Each link joint of a palletizing robot turns on a pin that is fixed in one eye and carries bearings in the next. Distances run from the first eye's outer face, inward.

- Fixed eye: bore 52 mm, from 0 to 50 mm; four M6 threads on a 76 mm circle in its outer face.
- Seal: lip for a 50 mm shaft, between 52 and 60 mm.
- Two taper bearings, 40 mm bore, 19 mm wide, 2.5 mm apart; inner rings from 62 to 102.5 mm, sliding fit.
- A washer with one M8 screw closes the far end. Shims of 0.3 to 1.2 mm between it and the pin's end set the preload.
- Worst load 48 kN across the bearings, at a crash stop.
- It goes in from the fixed eye's side, and must come out again after years in service.
- Four per robot, 800 a year.

All diameters fall from the flange to the tip, 52, 50 and 40 mm, so the pin slides in from one side and the seal's track never scrapes through the seat.

The journal's root is the weakest section. The load acts 20 mm beyond it: 48,000 × 20 / 6,280 = 153 MPa. Toughened 42CrMo4 bears that with a wide margin for the notch at the step. The pin is turned, then ground on seat, seal track and journal. The journal meets its step in a radius of 0.8 mm, because no wheel can grind a sharp corner, and one would make the notch worst where the pin is weakest. The inner ring's own corner, at least 1 mm, clears this radius.

The journal ends at 102 mm, 0.5 mm short of the inner rings. The washer bears on the rings, and the shim in this gap limits how hard it presses them. An M8 thread in the tip pulls the washer down.

The flange, 96 by 10 mm, has four counterbored holes for the M6 screws, which keep the pin from turning. Two M6 threads between them jack it out when the seat has stuck.

CAD program (FreeCAD, mm):

```python
"""Link pin."""

import FreeCAD as App
import Part
from FreeCAD import Vector
from math import cos, radians, sin

PITCH = {3: 0.5, 4: 0.7, 5: 0.8, 6: 1, 8: 1.25, 10: 1.5, 12: 1.75, 16: 2}
CLEAR = {3: 3.4, 4: 4.5, 5: 5.5, 6: 6.6, 8: 9, 10: 11, 12: 13.5, 16: 17.5}
FINE_SLIP = 0.02
SHIM = 0.5  # picked at assembly from 0.3 to 1.2, to give each pair of taper bearings its preload; the cones slide on their pins


class LINK_PIVOT:  # bearings 32008
    bore = 40
    width = 19
    track = 50  # the step on which the lip seal runs
    washer = 7
    clip = 2.5
    screw = 8
    boss = 60  # length of the housing


CAP_SKIN = 2.5
EYE_W = 50
EYE_GAP = 2
PIN_SEAT, LINK_PIN_FLANGE, LINK_PIN_PCD = 52, (96, 10), 76  # the seal's track passes through the seat without touching

PZ = Vector(0, 0, 1)
MZ = Vector(0, 0, -1)


def polar(r, angle, z=0):
    return Vector(r * cos(radians(angle)), r * sin(radians(angle)), z)


def circle_of(pcd, count, start=None, z=0):
    """Evenly spaced points, by default straddling the x axis."""
    return [polar(pcd / 2, (180 / count if start is None else start) + 360 * k / count, z) for k in range(count)]


def turned(profile):
    """Revolves (radius, height) points about the z axis."""
    points = [Vector(r, 0, z) for r, z in profile]
    section = Part.Face(Part.makePolygon(points + points[:1]))
    return section.revolve(Vector(0, 0, 0), PZ, 360)


def clip_depth(pivot):
    """From a housing's capped face to its circlip."""
    return CAP_SKIN + pivot.washer + pivot.width


def shaft_steps(pivot, track_end, journal):
    """Seal track and journal of a pin, each with its lead-in, as (radius, height) from the track's end to the tip."""
    track, r, tip = pivot.track / 2, (pivot.bore - FINE_SLIP) / 2, track_end + journal
    return [(track, track_end - 2), (track - 0.7, track_end), (r, track_end), (r, tip - 1.5), (r - 0.6, tip), (0, tip)]


def journal_length(pivot):
    return 2 * pivot.width + pivot.clip - SHIM


def track_length(pivot):
    """Inside the housing."""
    return pivot.boss - clip_depth(pivot) - pivot.clip - pivot.width


def flanged_pin(flange, seat, track_end, journal):
    """Its flange bears on z = 0; seat, seal track and journal rise from there."""
    (d, t), r = flange, (PIN_SEAT - FINE_SLIP) / 2
    pin = turned([(0, -t), (d / 2 - 2, -t), (d / 2, 2 - t), (d / 2, 0), (r, 0), (r, seat - 2), (r - 0.3, seat - 1),
                  (LINK_PIVOT.track / 2, seat - 1), *shaft_steps(LINK_PIVOT, track_end, journal)])
    # the journal's root is rounded to clear the inner ring's corner, at least 1
    root_r = (LINK_PIVOT.bore - FINE_SLIP) / 2
    root = [e for e in pin.Edges
            if isinstance(e.Curve, Part.Circle)
            and abs(e.Curve.Radius - root_r) < 1e-4
            and abs(e.Curve.Center.z - track_end) < 1e-4]
    return pin.makeFillet(0.8, root)


def flange_holes(flange, pcd):
    """Four screw holes, their counterbores, and two threads by which the pin is jacked out."""
    t = flange[1]
    places = circle_of(pcd, 4, z=-t)
    tools = [Part.makeCylinder(CLEAR[6] / 2, t, p) for p in places]
    tools += [Part.makeCylinder(11 / 2, 6, p) for p in places]
    tools += [Part.makeCylinder(6 / 2, t, p) for p in circle_of(pcd, 2, 0, -t)]
    return tools


def tapped_hole(mouth, d, depth):
    """A blind thread going down from its mouth, with the drilled core below it."""
    pitch = PITCH[d]
    thread = Part.makeCylinder(d / 2, depth, mouth, MZ)
    core = Part.makeCylinder((d - pitch) / 2, depth + 2.5 * pitch, mouth, MZ)
    return thread.fuse(core).removeSplitter()


track_end = EYE_W + EYE_GAP + track_length(LINK_PIVOT)
journal = journal_length(LINK_PIVOT)

pin = flanged_pin(LINK_PIN_FLANGE, EYE_W, track_end, journal)
for tool in flange_holes(LINK_PIN_FLANGE, LINK_PIN_PCD):
    pin = pin.cut(tool)
pin = pin.cut(tapped_hole(Vector(0, 0, track_end + journal), LINK_PIVOT.screw, 22))

result = pin
Part.show(result)
```
